This is the driven end of a magnetic lifter's rotor. It joins two steel shoes to a bearing and takes the hand lever. Measure x along the axis from the rotor's middle.

The shoes are welded to it. They end at x 65, and their flats are 12.3 mm apart. A magnet between them ends at x 56. No flux may pass from shoe to shoe through this part. The bearing is a 6905, bore 25 mm, from x 67.8 to 76.8, with an inner ring 31 mm across; it is pressed on from the outer end. The cover, x 78 to 81, has a 25 mm hole.

The lever is a tube with a 15.9 mm foot, square to the axis and to the shoes' flats, at x 102. Its foot ends 7 mm past the axis. An M6 × 20 screw along the axis clamps it, and must reach 3 mm past the tube's centre line. Design torque is 35 Nm. The bearing seat must run true with the shoes. We build 3,000 a year.

Stainless 304 is non-magnetic and welds to the shoes. The part is turned from 30 mm bar and the tongue is then milled: 12.3 mm thick, to fill the space between the flats, and 9 mm long, up to the magnet.

A 30 mm collar locates the bearing without touching its outer ring. The journal is 25.01 mm for a press fit. It is ground after welding, together with the shoes, and a 1 mm relief at its root lets the wheel run out.

Beyond the bearing the hub drops to 24 mm, so that the bearing slides over it and the cover clears it by 0.5 mm all round. A 16 mm cross hole takes the lever. It is blind, with a floor 5 mm thick at its middle, so the lever's depth is set when it bottoms. The hub ends at x 119, which puts the tip of the 20 mm screw at x 99, and leaves 9 mm of metal outside the cross hole. The screw's hole is 6.4 mm, for clearance.

The part in CadQuery (millimetres):

```python
"""Rotor shaft. The front stub. Its end is the hub for the lever."""

import cadquery as cq

LENGTH = 156
END = LENGTH / 2
MAGNET_T, GLUE = 12, 0.15
MAGNET_GAP = MAGNET_T + 2 * GLUE
BEARING_D = 25
BEARING_W = 9
SHIM_T = 1
JOURNAL_D, END_PLAY = BEARING_D + 0.01, 0.2  # a press fit; play at each cover
JOURNAL_X = END - SHIM_T - END_PLAY - BEARING_W
JOURNAL_END = JOURNAL_X + BEARING_W
SHOE_L = 130
COLLAR_D, TONGUE_L, RELIEF_D, RELIEF_L = 30, 9, 24.5, 1
TONGUE_X = SHOE_L / 2 - TONGUE_L
HUB_D, HUB_END, LEAD_IN = 24, 119, 1.5
LEVER_X = 102
LEVER_D = 16
LEVER_FOOT = -7
CLAMP_HOLE = 6.4
CHAMFER = 0.5


def make_stub(*end):
    """Non-magnetic: a tongue between the shoes, a collar and a journal. end: the outline beyond, as x and radius."""
    outline = [
        (TONGUE_X, 0),
        (TONGUE_X, COLLAR_D / 2),
        (JOURNAL_X, COLLAR_D / 2),
        (JOURNAL_X, RELIEF_D / 2),
        (JOURNAL_X + RELIEF_L, RELIEF_D / 2),
        (JOURNAL_X + RELIEF_L, JOURNAL_D / 2),
        *end,
    ]
    stub = cq.Workplane("XY").polyline(outline).close().revolve(360, (0, 0, 0), (1, 0, 0))
    cheeks = (
        cq.Workplane("XY")
        .pushPoints([(TONGUE_X, side * (MAGNET_GAP + COLLAR_D) / 2) for side in (-1, 1)])
        .box(2 * TONGUE_L, COLLAR_D, COLLAR_D)
    )
    return stub.cut(cheeks)


shaft = make_stub((JOURNAL_END, JOURNAL_D / 2), (JOURNAL_END + LEAD_IN, HUB_D / 2), (HUB_END, HUB_D / 2), (HUB_END, 0))
shaft = shaft.faces(">X").edges().chamfer(2 * CHAMFER)

lever_hole = cq.Workplane("XZ", origin=(LEVER_X, LEVER_FOOT, 0)).circle(LEVER_D / 2).extrude(-HUB_D)
clamp_hole = cq.Workplane("YZ", origin=(HUB_END, 0, 0)).circle(CLAMP_HOLE / 2).extrude(LEVER_X - HUB_END)

result = shaft.cut(lever_hole).cut(clamp_hole)
```
